- Two of these upright plates stand beside the steered drive wheel of a pallet truck, and tie its drive plate to its floor plate. One design must serve both sides.
- Heights are from the floor, y from the back of the truck's body, negative toward the nose. Floor plate top: 42. Drive plate underside: 307, front edge y -392. A cross wall stands at y -130.
- The wheel pushes up with 7.1 kN, shared by both.
- A steering stop is welded to the inner face at heights 244 to 256, between y -209 and -175. It may take 3.1 kN, mostly along the plate.
- On one side a pinion, 55 across, cuts through the web's plane about y -187, with its hub down to height 262. The drive plate has a machined bore above it.
- An M12 x 1 switch looks through at y -262, height 266.
- Dry, indoors. 600 a year.

Each web carries about 3.6 kN, which is little for a plate 242 long. I cut it from 8 mm S355 by laser, which gives good fillet welds along three edges and enough thread for the M12 switch.

A notch in the top edge, from y -223 to -151 and down to height 258, lets the pinion turn. It also ends the weld short of the machined bore above. Cutting it in both webs keeps them one part.

The stop's push needs solid plate behind it. The window in the middle, 142 x 132 with corners of 20, therefore ends at height 214. That leaves a band 44 deep under the notch. The window takes out about 1.2 kg.

The model, in FreeCAD:

```python
"""Web."""

import math
import FreeCAD as App
import Part
from FreeCAD import Vector

SEAM = -130
FLOOR_Z = 30
FLOOR_T = 12
DECK_Z = 307
WALL_T = 8
WEB_FRONT = -372
FLOOR_TOP = FLOOR_Z + FLOOR_T
STEER_Y = -262
MODULE = 2.5
RING_TEETH = 100
PINION_TEETH = 20
PINION_AZIMUTH = 150
STOP_Z = 244
STOP_T = 12
HOME_Z = 266


def sin(a):
    return math.sin(math.radians(a))


def cos(a):
    return math.cos(math.radians(a))


def polar(r, angle):
    return Vector(r * cos(angle), r * sin(angle), 0)


def rect(y0, y1, z0, z1, t, r=0):
    box = Part.makeBox(t, y1 - y0, z1 - z0, Vector(-t / 2, y0, z0))
    if r:
        corners = [e for e in box.Edges if abs(e.Vertexes[0].X - e.Vertexes[1].X) > t / 2]
        box = box.makeFillet(r, corners)
    return box


STEER_AXIS = Vector(0, STEER_Y, 0)
PINION_AXIS = STEER_AXIS + polar(MODULE * (RING_TEETH + PINION_TEETH) / 2, PINION_AZIMUTH)

CUT_T = 2 * WALL_T

web = rect(WEB_FRONT, SEAM, FLOOR_TOP, DECK_Z, WALL_T)
web = web.cut(rect(WEB_FRONT + 40, SEAM - 60, FLOOR_TOP + 40, STOP_Z - 30, CUT_T, 20))
web = web.cut(rect(PINION_AXIS.y - 36, PINION_AXIS.y + 36, STOP_Z + STOP_T + 2, DECK_Z + 20, CUT_T, 6))  # room for the pinion; the welds end short of the bore over it
web = web.cut(Part.makeCylinder(12 / 2, CUT_T, Vector(-CUT_T / 2, STEER_Y, HOME_Z), Vector(1, 0, 0)))

result = web
Part.show(result)
```
